- Stops dust and water that enter a drone's open arm joint from running down the arm tube into its body.
- Datum: the tube's inner end and axis. The bore is 37 mm.
- Pegs stand 1 mm into the bore from above, at 10 and 56 mm; the seal must lie between them.
- Four silicone leads pass through: two of 4.6 mm and two of 1.7 mm. They leave the tube through a 24 mm hole centred 6 mm below the axis.
- The leads already have their plugs on when the seal is fitted, and the seal goes in by hand from the tube's end.
- 0 to 40 °C, vibration, rinse water.
- Six per drone, 18,000 a year.

The plugs are already on, so the leads cannot be threaded; they have to enter sideways. The seal is slit from its edge inward, and the four ways lie in a row along that slit.

Each lead has its own way, since round wires sharing one hole would leave gaps. The ways are 4.3 and 1.4 mm, about 0.3 mm under the wires, with 1.2 mm of rubber between. The slit is 1 mm wide and each way is that much longer across it, so it comes out round when the slit shuts.

The tube does the shutting: the seal is 38.8 mm across in a 37 mm bore. Its 12 mm length fits easily between the pegs. A 6 mm web at mid-length carries the ways, right where the rim is squeezed. Both ends taper to 35.6 mm to start by hand.

EPDM stands water and weather, and is pressed in a simple two-part mould.

The part in OpenSCAD (millimetres):

```openscad
// Cable seal. z runs along the tube's axis toward its inner end, from the seal's outer face, which sits 28 mm from that end; x points up.

$fn = 192;

LEAD_IN = 0.8;
SEAL_D = 38.8;
SEAL_T = 12;
SEAL_WALL = 3;
SEAL_Z = -6;
SEAL_WEB_T = 6;
SEAL_SLIT = 1;
// they grip silicone wires, AWG12 of 4.6 and AWG22 of 1.7
POWER_WAY_D = 4.3;
SIGNAL_WAY_D = 1.4;
WAY_WEB = 1.2;

POWER_WAY_PITCH = POWER_WAY_D + WAY_WEB;
SIGNAL_WAY_PITCH = SIGNAL_WAY_D + WAY_WEB;
SIGNAL_WAY_OFFSET = (POWER_WAY_PITCH + SIGNAL_WAY_PITCH) / 2;

r = SEAL_D / 2;
web = (SEAL_T - SEAL_WEB_T) / 2;
fillet_r = 0.8;
eps = 0.1;

// (r, z) from the web out to the rim; it starts past the axis, where the profile is trimmed
half = [
    [-1, web],
    [r - SEAL_WALL, web],
    [r - SEAL_WALL + 0.1, 0],
    [r - 2 * LEAD_IN, 0],
    [r, web]
];
power = [for (side = [1, -1]) SEAL_Z + side * POWER_WAY_PITCH / 2];
signal = [for (k = [0, 1]) power[1] - SIGNAL_WAY_OFFSET - k * SIGNAL_WAY_PITCH];

module profile() {
    intersection() {
        offset(r = -fillet_r) offset(delta = fillet_r)
            polygon(concat(
                half,
                [for (i = [len(half) - 1 : -1 : 0]) [half[i][0], SEAL_T - half[i][1]]]
            ));
        translate([0, -1]) square([r + 1, SEAL_T + 2]);
    }
}

module way(d) {
    hull()
        for (side = [-1, 1])
            translate([0, side * SEAL_SLIT / 2]) circle(d = d);
}

// the leads go in sideways, one to each way; the tube presses the slit shut, and the ways round
module ways() {
    translate([-SEAL_D, -SEAL_SLIT / 2]) square([SEAL_D + power[0], SEAL_SLIT]);
    for (x = power) translate([x, 0]) way(POWER_WAY_D);
    for (x = signal) translate([x, 0]) way(SIGNAL_WAY_D);
}

difference() {
    rotate_extrude() profile();
    translate([0, 0, -eps]) linear_extrude(SEAL_T + 2 * eps) ways();
}
```
